We need the motor pinion for the roll axis of a robot forearm, 150 a year.

It drives a spur gear of module 1 with 64 teeth, 20 degrees, at a centre distance of 52 mm. Measured from the motor's mounting face, that gear's teeth lie from 17 to 29 mm. The motor shaft is 11 mm in diameter and 30 mm long, with a 4 mm key from 8 to 28 mm. The motor gives 0.64 N m, 1.91 at its peak, and runs at up to 5,000 rpm in both directions.

The pinion is fixed on the shaft first. Motor and pinion then go in together through a 50 mm bore. The gears run in grease in a closed room. Reversals are frequent and the weld path shows any play, so it must not work loose on the shaft.

Centre distance and mating gear leave 2 x 52 - 64 = 40 teeth of module 1. The tip diameter is 42 mm, so the pinion passes the 50 mm bore on its motor.

The teeth are 14 mm wide, 1 mm more than the gear on each side, so small errors along the shaft cost no contact. At the peak the tooth force is 1.91 / 0.020 = 96 N, or about 20 MPa at the root over the gear's 12 mm. Strength is ample. Constant reversing makes wear the concern, so the pinion is hobbed from 42CrMo4 and induction-hardened, and its bore is ground.

A hub of 27 mm brings the length to 24 mm, with the toothed end at the shaft's tip. The broached keyway carries the torque. Its width is 4 P9, the tight fit of DIN 6885, because reversals work on the key's sides. An M4 set screw through the hub bears on the key, which draws the far side of the bore against the shaft and holds the pinion endwise without marking the shaft. Medium threadlocker keeps the screw from backing out.

The part in build123d (millimetres):

```python
"""Roll pinion. Its toothed end lies on z = 0, at the shaft's tip, 30 mm from the motor's mounting face; z runs toward the motor."""

import math
from collections import namedtuple
from build123d import *

X, Y, Z = Vector(1, 0, 0), Vector(0, 1, 0), Vector(0, 0, 1)
UP = (Align.CENTER, Align.CENTER, Align.MIN)
PITCH = {3: 0.5, 4: 0.7, 5: 0.8, 6: 1, 8: 1.25, 10: 1.5, 12: 1.75, 16: 2, 18: 1, 22: 1.5}  # ISO metric coarse; M18 and M22 fine
LEAD = 0.5  # lead-in chamfer
KEYS = {3: (3, 1.8, 1.4), 4: (4, 2.5, 1.8), 6: (6, 3.5, 2.8), 8: (7, 4, 3.3)}  # DIN 6885, by width: height, depth in the shaft, depth in the hub
Cut = namedtuple("Cut", "kind spots out d depth more", defaults=[None])  # out: the way out of the metal


def polar(r, angle, about=(0, 0)):
    return about[0] + r * math.cos(math.radians(angle)), about[1] + r * math.sin(math.radians(angle))


def facing(at, out, turn=0):
    """The place at a point whose z axis looks along out."""
    across = Y if abs(out.X) > 0.9 else X
    return Plane(Vector(at), x_dir=across - out * across.dot(out), z_dir=out).location * Rot(0, 0, turn)


def oblong(u0, u1, v0, v1, r=0):
    return [(u, v, r) if r else (u, v) for u, v in ((u0, v0), (u1, v0), (u1, v1), (u0, v1))]


def taps(spots, out, m, depth, through=False):
    return Cut("tap", spots, out, m, depth, through)


Servo = namedtuple("Servo", "square flange pilot pilot_h circle m screws shaft shaft_l key key_l stator brake encoder socket")
SERVO_200 = Servo(60, 6, 50, 3, 70, 4, 4, 11, 30, 4, 20, 52, 29, 16, 7)  # 0.64 N m, 1.91 peak, 5000 rpm
BACKLASH = 0.04
Gear = namedtuple("Gear", "module teeth width bore hub length screw key")
ROLL_PINION = Gear(1, 40, 14, SERVO_200.shaft, 27, 24, 4, SERVO_200.key)


def outline(corners, inset=0):
    """A polygon (u, v, corner radius), listed anticlockwise, with its edges moved inward by inset."""
    ends = []
    for before, here, after in zip(corners[-1:] + corners[:-1], corners, corners[1:] + corners[:1]):
        corner = Vector(*here[:2])
        a, b = (corner - Vector(*before[:2])).normalized(), (Vector(*after[:2]) - corner).normalized()
        turn = math.atan2(a.cross(b).Z, a.dot(b))
        corner += (Z.cross(a) + Z.cross(b)) * (inset / (1 + a.dot(b)))
        r = max(here[2] - math.copysign(1, turn) * inset, 1) if len(here) > 2 else 0
        leg = r * math.tan(abs(turn) / 2)
        ends.append((corner - a * leg, corner + (b - a).normalized() * (math.hypot(r, leg) - r), corner + b * leg))
    edges = []
    for here, after in zip(ends, ends[1:] + ends[:1]):
        if (here[2] - here[0]).length > 1e-6:
            edges.append(Edge.make_three_point_arc(*here))
        if (after[0] - here[2]).length > 1e-6:
            edges.append(Edge.make_line(here[2], after[0]))
    return upward(Face(Wire(edges)))


def upward(face):
    return face if face.normal_at().Z > 0 else -face


def lathe_line(steps, sense):
    """The (r, z) line of an outside (sense 1) or a bore (-1) from (diameter, z) steps, with square edges chamfered."""
    line = [Vector(d / 2, z) for d, z in steps]
    line = [line[0] - X * (2 * sense), *line, line[-1] - X * (2 * sense)]
    out = []
    for a, b, c in zip(line, line[1:], line[2:]):
        u, v = (b - a).normalized(), (c - b).normalized()
        square = u.cross(v).Z * sense > 0.99 and min((b - a).length, (c - b).length) > 2 * LEAD
        out += [b - u * LEAD, b + v * LEAD] if square else [b]
    return [(p.X, p.Y) for p in out]


def spun(line, place=Location()):
    """A solid of revolution from (diameter, z) points; a third number rounds that corner."""
    line = [(d / 2, *rest) for d, *rest in line]
    line = [(0, line[0][1])] * bool(line[0][0]) + line + [(0, line[-1][1])] * bool(line[-1][0])
    return place * Solid.revolve(Plane.XZ * outline(line), 360, Axis.Z)


def rod(d, z0, z1, at=(0, 0), mode=Mode.ADD):
    with Locations((*at, z0)):
        Cylinder(d / 2, z1 - z0, align=UP, mode=mode)


def block(x0, x1, y0, y1, z0, z1, mode=Mode.ADD):
    with Locations(((x0 + x1) / 2, (y0 + y1) / 2, (z0 + z1) / 2)):
        Box(abs(x1 - x0), abs(y1 - y0), abs(z1 - z0), mode=mode)


def hub_keyway(bore, width, z0, z1):
    """DIN 6885, on +x."""
    block(0, bore / 2 + KEYS[width][2], -width / 2, width / 2, z0, z1, Mode.SUBTRACT)


def tap_drill(m):
    return round(m - PITCH[m], 1)


def cutter(cut):
    """The room that one face, seat or hole takes, below z = 0."""
    d, low = cut.d, -cut.depth
    if cut.kind in ("flat", "slot"):
        w, h = cut.more
        return Solid.extrude(outline(oblong(-w / 2, w / 2, -h / 2, h / 2, d / 2)), Z * low)
    if cut.kind == "keyway":
        return Solid.extrude(outline(oblong(-d / 2, d / 2, -cut.more / 2, cut.more / 2, d / 2)), Z * low)
    if cut.kind == "spigot":
        rim = [(d / 2, low), (cut.more / 2, low), (cut.more / 2, 0), (d / 2 - LEAD, 0), (d / 2, -LEAD)]
        return Solid.revolve(Plane.XZ * outline(rim), 360, Axis.Z)
    if cut.kind == "seat":
        return spun([(d, low), (d, -LEAD), (d + 2 * LEAD, 0)])
    if cut.kind == "countersunk":
        return spun([(d, low), (d, (d - cut.more) / 2), (cut.more + 2, 1)])
    if cut.kind == "tap" and not cut.more:
        core, floor = tap_drill(d), low - 2 * PITCH[d]
        return spun([(0, floor - 0.3 * core), (core, floor), (core, low), (d, low), (d, 0)])
    return spun([(d, low), (d, 0)])


def machine(*cuts):
    """Takes faces, seats and holes off the piece that is being built."""
    drilled = [cut for cut in cuts if cut.kind in ("drill", "tap", "ream", "countersunk")]
    for batch in [[cut] for cut in cuts if cut not in drilled] + [drilled] * bool(drilled):
        add([facing(p, cut.out) * tool for cut, tool in zip(batch, map(cutter, batch)) for p in cut.spots], mode=Mode.SUBTRACT)


def gear_face(module, teeth):
    """Involute teeth of 20 degrees, one of them on +x."""
    pitch = module * teeth / 2
    base, root, tip = pitch * math.cos(math.radians(20)), pitch - 1.25 * module, pitch + module
    involute = lambda r: math.tan(math.acos(min(base / r, 1))) - math.acos(min(base / r, 1))
    half = lambda r: math.degrees((math.pi / 2 - BACKLASH) / teeth + involute(pitch) - involute(r))
    edges = []
    for a in (360 * k / teeth for k in range(teeth)):
        edges += [Edge.make_three_point_arc(*[polar(r, a - half(r)) for r in (root, pitch, tip)]),
                  Edge.make_line(polar(tip, a - half(tip)), polar(tip, a + half(tip))),
                  Edge.make_three_point_arc(*[polar(r, a + half(r)) for r in (tip, pitch, root)]),
                  Edge.make_line(polar(root, a + half(root)), polar(root, a + 360 / teeth - half(root)))]
    return upward(Face(Wire(edges)))


def gear_cuts(gear):
    """The set screw in a gear's hub, on +x."""
    return {"set screw": taps([(gear.hub / 2, 0, (gear.width + gear.length) / 2)], X, gear.screw, (gear.hub - gear.bore) / 2 + 1, True)}


gear = ROLL_PINION
cuts = gear_cuts(ROLL_PINION)

with BuildPart() as part:
    extrude(gear_face(gear.module, gear.teeth), gear.width)
    if gear.hub:
        rod(gear.hub, gear.width, gear.length)
    add(spun([(2 * r, z) for r, z in lathe_line([(gear.bore, 0), (gear.bore, gear.length)], -1)]), mode=Mode.SUBTRACT)
    if gear.key:
        hub_keyway(gear.bore, gear.key, 0, gear.length)
    machine(*cuts.values())

result = part.part
```
